- Housing of a 6,000 rpm live tool holder on a lathe turret; also feeds coolant to a nozzle. 1,000 a year.
- Datum: mounting face and spindle axis, + towards the cutter.
- Turret: 60 H7 bore, O-ring 54.5 x 3; M12 screws at (±47, ±42); keyways 22 x 5.6 along +x and +y; 10 bar port, 8 mm, at (54, 26). Room 145 x 120.
- Bearings: 72 outside, +8 to +45; 47 outside, -28 to -16, sliding.
- Locknut: 48 across, -3 to +8.
- Cap: seats at +51, 72 spigot, M6 on 91 circle at ±43° and ±142°.
- Cover: seats at -44.5, 47 spigot, four M3 on 54 circle from 45°.
- Nozzle: 10 mm ball at (-2.5, 46.5, +51.5); M6 countersunk screw at (-11.9, 46.5).
- M8 jack screw at (32, 48).
- Loads: 2,000 N sideways at +136; 3,000 N thrust rearwards.

The fits must stay in line, so the body is one piece of C45, bought quenched and tempered: nothing moves after cutting. It is turned and milled, then ground on pilot, bores and faces.

The bores step down from 72 through 50 to 47, so both bearing seats can be cut from the front. The shoulder at +8 takes the thrust and leaves 2.2 mm over the relieved keyways. Bolt heads in 20 mm counterbores need 104 mm of height; 108 leaves 2 mm outside each.

Coolant takes one straight 4 mm drilling, 71 mm long, from the port to a 6 mm riser under the ball. It passes the bearing bore with 4.9 mm of wall. The ball's seat is a 60 degree cone, which gives a full sealing ring.

The O-ring groove has a 54.7 root, squeezing the 3 mm cord by 12%, so the holder still seats by hand. The jack screw has 18 mm of thread at the mounting face and a 9 mm key hole from the front.

The part in FreeCAD (millimetres):

```python
"""Body."""

import FreeCAD as App
import Part
from FreeCAD import Vector
from math import cos, dist, radians, sin, tan

EDGE, BREAK, LEAD_IN = 0.5, 0.3, 1.5
G6 = -0.02
WIDTH, HEIGHT, THICK, CORNER_D = 130, 108, 51, 158
PILOT_D, PILOT_END = 60 + G6, -44.5
BOLT_X, BOLT_Y, BOLT_D, BOLT_HEAD_D, BOLT_HEAD_DEPTH = 94, 84, 14, 20, 13  # for ISO 4762 M12
KEY_W, KEY_DEPTH, KEY_START, KEY_R, KEY_ANGLES = 22, 5.6, 31.5, 7, (0, 90)
KEY_RELIEF_W, KEY_RELIEF, KEY_BEVEL_L, KEY_BEVEL_R = 20, 0.2, 16, 4
JACK_AT, JACK_M, JACK_THREAD_L, JACK_KEY_D = (32, 48), 8, 18, 9  # its screw breaks a stuck holder loose
INLET_AT, INLET_D = (54, 26), 8
INLET_DEPTH, GALLERY_D, GALLERY_END, RISER_D, RISER_DEPTH = 8, 4, 39, 6, 16
FRONT_OD, FRONT_W = 72, 17  # 7207
REAR_OD = 47  # 6005
SHOULDER_Z = 45
SPACER_L = 3
SPACER_Z = SHOULDER_Z - FRONT_W - SPACER_L
STACK_Z = SPACER_Z - FRONT_W
LOCKNUT_L = 11
LOCKNUT_ROOM_D = 50
LOCKNUT_Z = STACK_Z - LOCKNUT_L
CAP_M, CAP_CIRCLE, CAP_ANGLES = 6, 91, (43, 142, -142, -43)
COVER_M = 3
COVER_CIRCLE = 54
COVER_ANGLES = (45, 135, 225, 315)
NOZZLE_AT = (-2.5, 46.5, THICK + 0.5)
NOZZLE_R = 5
SEAT_ANGLE = 60
SEAT_APEX = NOZZLE_AT[2] - NOZZLE_R / sin(radians(SEAT_ANGLE / 2))
CLAMP_M = 6
CLAMP_OFFSET = 9.4
CLAMP_AT = (NOZZLE_AT[0] - CLAMP_OFFSET, NOZZLE_AT[1])
TAPPED = {3: (2.5, 7, 10), 6: (5, 11, 15)}  # blind threads: core, thread depth, drill depth
UP, DOWN = Vector(0, 0, 1), Vector(0, 0, -1)


def polar(diameter, angles):
    return [(diameter / 2 * cos(radians(a)), diameter / 2 * sin(radians(a))) for a in angles]


BOLTS = [(x * BOLT_X / 2, y * BOLT_Y / 2) for x, y in ((1, 1), (-1, 1), (-1, -1), (1, -1))]
CAP_SCREWS, COVER_SCREWS = polar(CAP_CIRCLE, CAP_ANGLES), polar(COVER_CIRCLE, COVER_ANGLES)
GALLERY_FROM = Vector(*INLET_AT, EDGE)
GALLERY = Vector(*NOZZLE_AT[:2], GALLERY_END) - GALLERY_FROM
BODY_OUT = [(PILOT_D, PILOT_END, BREAK), (PILOT_D, 0), (CORNER_D, 0, EDGE), (CORNER_D, THICK, EDGE)]
BODY_IN = [(REAR_OD + 1.2, PILOT_END), (REAR_OD, PILOT_END + LEAD_IN), (REAR_OD, LOCKNUT_Z - 4), (LOCKNUT_ROOM_D, LOCKNUT_Z - 1),
           (LOCKNUT_ROOM_D, STACK_Z), (FRONT_OD, STACK_Z), (FRONT_OD, THICK - LEAD_IN), (FRONT_OD + 1.2, THICK)]
PILOT_GROOVE, PILOT_RELIEF = (54.7, -10, 4), (59.4, -2, 2)
BORE_RELIEF = (FRONT_OD + 0.5, STACK_Z, 2)


def chamfered(outline):
    """The (radius, z) corners of an outline, with its chamfers cut."""
    corners = [(d / 2, z) for d, z, *_ in outline]
    points = []
    for i, (r, z) in enumerate(corners):
        if len(outline[i]) == 2:
            points.append((r, z))
            continue
        for other in (corners[i - 1], corners[(i + 1) % len(corners)]):
            share = outline[i][2] / dist((r, z), other)
            points.append((r + (other[0] - r) * share, z + (other[1] - z) * share))
    return points


def section(outside, inside):
    """The half section between two outlines."""
    points = [Vector(r, 0, z) for r, z in chamfered(outside + inside[::-1])]
    return Part.Face(Part.makePolygon(points + points[:1]))


def cut_grooves(shape, grooves, open_to):
    for root, z, width in grooves:
        small, large = sorted((root, open_to))
        groove = section([(large, z), (large, z + width)], [(small, z), (small, z + width)])
        shape = shape.cut(groove.revolve(Vector(0, 0, 0), UP, 360))
    return shape


def slot(start, end, radius):
    """The outline of a level slot between two end centres."""
    along = (end - start).normalize() * radius
    across = Vector(-along.y, along.x, 0)
    return Part.Wire([
        Part.LineSegment(start - across, end - across).toShape(),
        Part.Arc(end - across, end + along, end + across).toShape(),
        Part.LineSegment(end + across, start + across).toShape(),
        Part.Arc(start + across, start - along, start - across).toShape(),
    ])


def drill(diameter, depth, at, way, point=140):
    """A blind hole with the drill's point."""
    radius = diameter / 2
    return [Part.makeCylinder(radius, depth, at, way),
            Part.makeCone(radius, 0, radius / tan(radians(point / 2)), at + way * depth, way)]


def tap(size, at, way):
    core, thread_depth, drill_depth = TAPPED[size]
    return [Part.makeCylinder(size / 2, thread_depth, at, way)] + drill(core, drill_depth, at, way)


def countersink(radius, at, way, angle=90):
    return Part.makeCone(radius, 0, radius / tan(radians(angle / 2)), at, way)


body = Part.makeBox(WIDTH, HEIGHT, THICK, Vector(-WIDTH / 2, -HEIGHT / 2, 0))
for angle in KEY_ANGLES:
    key = Part.makeBox(WIDTH / 2, KEY_W, KEY_DEPTH, Vector(KEY_START, -KEY_W / 2, 0))
    key = key.makeFillet(KEY_R, [e for e in key.Edges if e.BoundBox.ZLength > KEY_DEPTH / 2])
    body = body.cut(key.rotated(Vector(0, 0, 0), UP, angle))
levels = [e for e in body.Edges if abs(e.CenterOfMass.z) < 0.001 or abs(e.CenterOfMass.z - THICK) < 0.001]
body = body.makeChamfer(EDGE, levels)
for angle in KEY_ANGLES:
    start = KEY_START + KEY_RELIEF
    outline = slot(Vector(start + KEY_RELIEF_W / 2, 0, 0), Vector(start + WIDTH / 2 - KEY_RELIEF_W / 2, 0, 0), KEY_RELIEF_W / 2)
    relief = Part.Face(outline).extrude(Vector(0, 0, KEY_DEPTH + KEY_RELIEF))
    body = body.cut(relief.rotated(Vector(0, 0, 0), UP, angle))
for angle, side in zip(KEY_ANGLES, (WIDTH / 2, HEIGHT / 2)):
    x = side + KEY_BEVEL_R
    bevel = Part.makeLoft([
        slot(Vector(x, -KEY_BEVEL_L / 2, z), Vector(x, KEY_BEVEL_L / 2, z), radius)
        for z, radius in ((KEY_DEPTH, KEY_BEVEL_R + KEY_RELIEF + EDGE), (KEY_DEPTH + KEY_RELIEF + EDGE, KEY_BEVEL_R))
    ], True, True)
    body = body.cut(bevel.rotated(Vector(0, 0, 0), UP, angle))
body = body.fuse(Part.makeCylinder(PILOT_D / 2, -PILOT_END, Vector(0, 0, PILOT_END))).removeSplitter()
body = body.common(section(BODY_OUT, BODY_IN).revolve(Vector(0, 0, 0), UP, 360)).removeSplitter()
body = cut_grooves(body, [PILOT_GROOVE, PILOT_RELIEF], PILOT_D)
body = cut_grooves(body, [BORE_RELIEF], FRONT_OD)

holes = []
for x, y in BOLTS:
    top, bottom = Vector(x, y, THICK), Vector(x, y, 0)
    holes += [Part.makeCylinder(BOLT_D / 2, THICK, bottom),
              Part.makeCylinder(BOLT_HEAD_D / 2, BOLT_HEAD_DEPTH, top, DOWN),
              countersink(BOLT_HEAD_D / 2 + EDGE, top, DOWN),
              countersink(BOLT_D / 2 + EDGE, bottom, UP)]
jack = Vector(*JACK_AT, THICK)
holes += [Part.makeCylinder(JACK_M / 2, THICK, jack, DOWN),
          Part.makeCylinder(JACK_KEY_D / 2, THICK - JACK_THREAD_L, jack, DOWN),
          countersink(JACK_KEY_D / 2 + BREAK, jack, DOWN)]
for x, y in CAP_SCREWS:
    holes += tap(CAP_M, Vector(x, y, THICK), DOWN)
holes += tap(CLAMP_M, Vector(*CLAMP_AT, THICK), DOWN)
riser = Vector(*NOZZLE_AT[:2], THICK)
holes += drill(RISER_D, RISER_DEPTH, riser, DOWN)
holes.append(countersink((THICK - SEAT_APEX) * tan(radians(SEAT_ANGLE / 2)), riser, DOWN, SEAT_ANGLE))
inlet = Vector(*INLET_AT, 0)
holes += drill(INLET_D, INLET_DEPTH, inlet, UP)
holes.append(countersink(INLET_D / 2 + BREAK, inlet, UP))
for x, y in COVER_SCREWS:
    holes += tap(COVER_M, Vector(x, y, PILOT_END), UP)
for hole in holes:
    body = body.cut(hole)
gallery_start = GALLERY_FROM - GALLERY * (2 * GALLERY_D / GALLERY.Length)
body = body.cut(Part.makeCylinder(GALLERY_D / 2, GALLERY.Length + 2 * GALLERY_D, gallery_start, GALLERY))  # coolant gallery

result = body.removeSplitter()
Part.show(result)
```
